- Guides the rear of a breaker's chisel and takes its thrust. A wear part; 1,000 a year for new breakers.
- Datum: the ledge in the front head that backs it. Head bore: 62 mm; ledge open to 54 mm. The next bush starts at 96.
- Chisel: 39.8 mm shank. Pressed home, its 32 mm stub ends 10 mm ahead of the datum and widens in a cone, 30° to the axis, to the shank.
- Thrust: 6 kN backwards, plus hammering.
- Retainer pin: 25 mm, crosses at 82, 27.5 mm off the axis.
- Securing pin: 10 mm, crosses at 69, 33 mm off the axis on the other side. It must not carry the thrust.
- Grease arrives at 45 from one side. Concrete dust gets in.

The thrust seat is a cone that matches the chisel's, opening from 34 to 40 mm. It bears on about 336 mm², so 6 kN makes 18 MPa. From there the load goes straight back to the ledge.

Ahead of the cone, a 40 mm bore guides the chisel with 0.2 mm of play for some 61 mm. The wall is 11 mm. The bush is turned from 42CrMo4, hardened to 54 HRC against grit, ground, and pressed in with 0.07 mm of interference.

At 80 mm long it meets the retainer pin, so its front end is notched for it. A second notch, 12 mm in diameter and centred 0.8 mm further out than the pin, takes the 10 mm securing pin. The 0.6 mm to spare each way along the axis keeps thrust off that pin. Both notches must be lined up when the bush is pressed in.

An outside ring groove collects the grease, and two 3 mm holes lead it to the bore, which has two grooves.

CAD program (OpenSCAD, mm):

```openscad
// Upper bush.

$fn = 96;

CHISEL_D = 40;
CHISEL_X = 676;
STUB_D = 32;
STUB_L = 26;
THRUST_ANGLE = 30;
UPPER_D = 62;
UPPER_X = 692;
UPPER_L = 80;
PRESS = 0.07;
PIN_Y = -33;
PIN_X = [761, 813];
RETAINER_D = 25;
RETAINER_X = 774;
RETAINER_Y = 27.5;
GREASE_X = [737, 827];
GREASE_W = 4.15;
GREASE_DEPTH = 1.5;
GREASE_PITCH = 14;

function step(d, x0, x1) = [[x0, d], [x1, d]];

// How far from the struck face the thrust cone has this diameter.
function thrust_cone(d) = STUB_L + (d - STUB_D) / 2 / tan(THRUST_ANGLE);

function bush_outside(d, length) =
    [[0, d - 0.5], each step(d + PRESS, 1, length - 0.5), [length, d - 1]];

UPPER_BORE = [
    each step(STUB_D + 2, 0, CHISEL_X - UPPER_X + thrust_cone(STUB_D + 2)),
    each step(CHISEL_D, CHISEL_X - UPPER_X + thrust_cone(CHISEL_D), UPPER_L - 2),
    [UPPER_L, CHISEL_D + 2]
];
NOTCHES = [
    [RETAINER_X - UPPER_X, RETAINER_Y, RETAINER_D + 1],
    [PIN_X[0] - UPPER_X, PIN_Y - 0.8, 12]
];  // x, y, d
UPPER_GREASE = [for (i = [0:1]) GREASE_X[0] - UPPER_X - i * GREASE_PITCH];  // grooves in the bore; the first is fed

// Revolves the wall between two profiles of [x, diameter] about the x axis.
module turn(outside, bore) {
    wall = concat(outside, [for (i = [len(bore) - 1:-1:0]) bore[i]]);
    rotate([0, 90, 0])
        rotate_extrude()
            polygon([for (p = wall) [p[1] / 2, p[0]]]);
}

// A square groove in a diameter, outside or in a bore.
module groove(d, x, width, depth) {
    rotate([0, 90, 0])
        rotate_extrude()
            translate([d / 2, x])
                square([2 * depth, width], center = true);
}

// A ring outside the bush takes the nipple's grease, and two holes pass it to the bore.
module grease_ways(d, grooves) {
    groove(d, grooves[0], GREASE_W, GREASE_DEPTH);
    for (x = grooves)
        groove(CHISEL_D, x, GREASE_W, GREASE_DEPTH);
    translate([grooves[0], 0, 0])
        rotate([90, 0, 0])
            cylinder(d = 3, h = d, center = true);
}

difference() {
    turn(bush_outside(UPPER_D, UPPER_L), UPPER_BORE);
    for (n = NOTCHES)
        translate([n[0], n[1], 0])
            cylinder(d = n[2], h = UPPER_D, center = true);
    grease_ways(UPPER_D, UPPER_GREASE);
}
```
